- Three are needed a year, all in one robot, and one drawing should serve all three places.
- The bar ties two side plates whose inner faces are 104 mm apart. Each plate offers two 4.5 mm holes, 10 mm apart, at each place: side by side, 6 mm below the top edge, at places 1 and 2; one above the other, 5 and 15 mm above the bottom edge, at place 3.
- Places 1 and 2, flush with the plates' top edge: batteries lie 15 mm below that edge, and foam between them and the bar holds them down. An upright panel is screwed to the bar's side, with screws 20 mm to each side of the middle. A deck may be screwed on top, 27 mm to each side.
- Place 3, flush with the plates' bottom edge: a battery tray is screwed on from below, 20 mm to each side of the middle.
- All these screws are M4.
- Load: the batteries weigh 2.7 kg together and see 47 m/s² at landing, which puts about 60 N on the bar at place 3.

A single bar can do all three jobs if it may lie flat or stand on edge. I saw it from 20 × 12 mm aluminium flat bar to 104 mm, and drill and tap it in a jig.

Lying flat, it takes 12 of the 15 mm above the batteries and leaves 3 mm for squeezed foam. Standing on edge, its narrow face takes the tray.

Two M4 threads run through the 20 mm width, 20 mm from the middle. They take the upright panel when the bar lies flat, and the tray when it stands. Two more run through the 12 mm thickness at 27 mm, for the deck. The 7 mm between the two rows leaves 3 mm of metal where the holes cross.

Each end has two M4 threads, 10 mm apart and 12 mm deep, so the bar can't turn. Strength isn't the issue: even on a bar lying flat, 60 N at mid-span gives 60 × 26 / 480 = 3 MPa.

The model, in FreeCAD:

```python
"""Cross bar, drawn lying flat with its middle at the origin. Two hold the batteries down and carry the upright panels; the third, on edge, carries the tray."""

import FreeCAD as App
import Part
from FreeCAD import Vector

INNER = 52
BAR_W, BAR_T, BAR_SCREW_GAP = 20, 12, 10
FACE_SCREW_Y, DECK_SCREW_Y = 20, 27
PITCH = {3: 0.5, 4: 0.7, 5: 0.8, 6: 1}
DOWN = Vector(0, 0, -1)


def tapped(screw, spots, way, depth, through=False):
    """Cutters for tapped holes. A blind tapped hole is drilled two pitches deeper than its thread."""
    cutters = []
    for spot in spots:
        if through:
            cutters.append(Part.makeCylinder(screw / 2, depth + 1.5, spot - way, way))
            continue
        core, deep = screw - PITCH[screw], depth + 2 * PITCH[screw]
        thread = Part.makeCylinder(screw / 2, depth + 1, spot - way, way)
        drilled = Part.makeCylinder(core / 2, deep, spot, way)
        tip = Part.makeCone(core / 2, 0, 0.3 * core, spot + way * deep, way)
        cutters.append(thread.fuse([drilled, tip]))
    return cutters


CROSS_BAR_HOLES = []
for s in (-1, 1):
    CROSS_BAR_HOLES += tapped(4, [Vector(k * BAR_SCREW_GAP / 2, s * INNER, 0) for k in (-1, 1)], Vector(0, -s, 0), 12)
CROSS_BAR_HOLES += tapped(4, [Vector(BAR_W / 2, s * FACE_SCREW_Y, 0) for s in (-1, 1)], Vector(-1, 0, 0), BAR_W, True)
CROSS_BAR_HOLES += tapped(4, [Vector(0, s * DECK_SCREW_Y, BAR_T / 2) for s in (-1, 1)], DOWN, BAR_T, True)

bar = Part.makeBox(BAR_W, 2 * INNER, BAR_T, Vector(-BAR_W / 2, -INNER, -BAR_T / 2))
bar = bar.cut(CROSS_BAR_HOLES).removeSplitter()

result = bar
Part.show(result)
```
